Cables for the robot's wrist run through a hollow gear shaft that spins at up to 3,000 rpm. They must never touch it.

The guard is fixed to a plate that turns slowly with the forearm, ±170°. From the plate's front face, going back: the plate has an 18 mm bore with three M3 threads on a 26 mm circle. The spinning shaft, with its pulley, has a 19 mm bore and reaches from 7 to 66.5 mm; the heads of the pulley's screws spin with it and reach 67.5 mm. On the plate's front, twelve screw heads of 5.5 mm stand on a 40 mm circle.

The bundle is 13 mm thick, greased, and twists inside the guard with every move. It has to be drawn through during assembly, plugs first, one lead at a time. 300 wanted each year.

There are only 3 mm of radius between the 13 mm bundle and the 19 mm spinning bore, and the guard has to share it. Acetal suits the job: it slides well against braided leads and can be turned to a thin wall.

The tube is 17.9 mm outside and 15.5 mm inside, a 1.2 mm wall. That leaves 0.55 mm to the spinning shaft and 1.25 mm round the bundle.

It is 72 mm long below its flange, so it ends 5.5 mm beyond the pulley and 4.5 mm beyond the heads of the pulley's screws. The cables are past every spinning edge before they leave it.

The flange is 33 mm across and 3 mm thick, and just fits inside the ring of screw heads, with 0.75 mm to spare. Three M3 screws hold it.

Both mouths are chamfered on the inside, 1 mm at the flange and 0.5 mm at the far end, so that leads are not cut as they twist or are drawn in.

The model, in build123d:

```python
"""J4 sleeve."""

import math
from typing import NamedTuple
from build123d import *

LEAD = 0.5
PITCH = {3: 0.5, 4: 0.7, 5: 0.8, 6: 1}
COUNTERSUNK_HEAD = 11.2  # ISO 10642 M5
CLEAR = {3: 3.4, 4: 4.5, 5: 5.5, 6: 6.6}
ZERO_PIN = 3
ZERO_NOTCH = 6
J4_SLEEVE = (18, 15.5, 72, 33, 26)


class Holes(NamedTuple):
    """A pattern of holes. The face's z points out of the metal; a counterbore stands on the face."""
    face: Plane
    at: list
    d: float
    depth: float
    kind: str = "through"  # or "tap" (blind), "tap through", "ream" (blind), "countersunk"
    sink: tuple = ()  # counterbore: diameter, height

    def drilled(self):
        """Diameter and depth of the drill."""
        if self.kind.startswith("tap"):
            return self.d - PITCH[self.d], self.depth + 2.5 * PITCH[self.d] * (self.kind == "tap")
        return (self.d - 0.2, self.depth + 1) if self.kind == "ream" else (self.d, self.depth)


def facing(way, at, x=0, y=0):
    """The plane at that coordinate whose z is the way named; x and y move its origin along the other two axes."""
    sign, axis = (1 if way[0] == "+" else -1), way[1]
    origin = {"X": (at, x, y), "Y": (x, at, y), "Z": (x, y, at)}[axis]
    return Plane(origin, x_dir=(0, 1, 0) if axis == "X" else (1, 0, 0), z_dir=[sign * (axis == a) for a in "XYZ"])


def polar(d, angles):
    return [(d / 2 * math.cos(math.radians(a)), d / 2 * math.sin(math.radians(a))) for a in angles]


def circle_of(d, count, start=0):
    return polar(d, [start + 360 * k / count for k in range(count)])


def chamfered(points):
    """A closed outline of (r, z); a third number breaks that corner."""
    out = []
    for before, p, after in zip(points[-1:] + points[:-1], points, points[1:] + points[:1]):
        ends = (before, after) if len(p) > 2 else ()
        out += [tuple(v + (w - v) * p[2] / math.dist(p[:2], q[:2]) for v, w in zip(p[:2], q)) for q in ends] or [p]
    return out


def turned(points):
    """The outline (r, z) revolved about z."""
    with BuildPart() as piece:
        with BuildSketch(Plane.XZ):
            with BuildLine():
                Polyline(*chamfered(points), close=True)
            make_face()
        revolve(axis=Axis.Z)
    return piece.part


def rail(x0, x1, y, width, low, high):
    """A bar along x with round ends."""
    with BuildPart() as bar:
        with BuildSketch(facing("+Z", low, (x0 + x1) / 2, y)):
            SlotCenterToCenter(x1 - x0, width)
        extrude(amount=high - low)
    return bar.part


def cut(*shapes):
    add(list(shapes), mode=Mode.SUBTRACT)


def drill(*patterns):
    """Takes the holes out of the piece that is being built."""
    tools = []
    for holes in patterns:
        r, (core, deep), top = holes.d / 2, holes.drilled(), holes.sink[1] if holes.sink else 0
        line = [(0, top), (holes.sink[0] / 2, top), (holes.sink[0] / 2, 0), (r, 0)] if holes.sink else [(0, 0), (r, 0)]
        if holes.kind == "countersunk":
            line = [(0, 0), (COUNTERSUNK_HEAD / 2, 0), (r, r - COUNTERSUNK_HEAD / 2)]
        line.append((r, -holes.depth))
        blind = holes.kind in ("tap", "ream")
        line += [(core / 2, -holes.depth), (core / 2, -deep), (0, -deep - 0.18 * core)] if blind else [(0, -holes.depth)]
        tool = turned(line)
        tools += [holes.face.location * Pos(*p) * tool for p in holes.at]
    cut(*tools)


def notch(*marks):
    """Takes the zero marks out of the piece that is being built."""
    cut(*[m.face.location * Rot(0, 0, m.angle) * rail(m.radius, m.radius + ZERO_PIN, 0, ZERO_PIN, -ZERO_NOTCH, 0) for m in marks])


def machined(outline, holes, *marks):
    """A turned piece with its holes."""
    with BuildPart() as piece:
        add(turned(outline))
        drill(*holes.values())
        if marks:
            notch(*marks)
    return piece.part


def sleeve_outline(size):
    """A liner that keeps the harness off the spinning bore; its flange stands on z = 0."""
    outside, inside, length, flange, _ = size
    r = outside / 2 - 0.05
    return [(inside / 2, -length, LEAD), (r, -length, LEAD), (r, 0), (flange / 2, 0), (flange / 2, 3, LEAD), (inside / 2, 3, 1)]


def sleeve_holes(size):
    return {"flange": Holes(facing("+Z", 3), circle_of(size[4], 3), CLEAR[3], 3)}


result = machined(sleeve_outline(J4_SLEEVE), sleeve_holes(J4_SLEEVE))
```
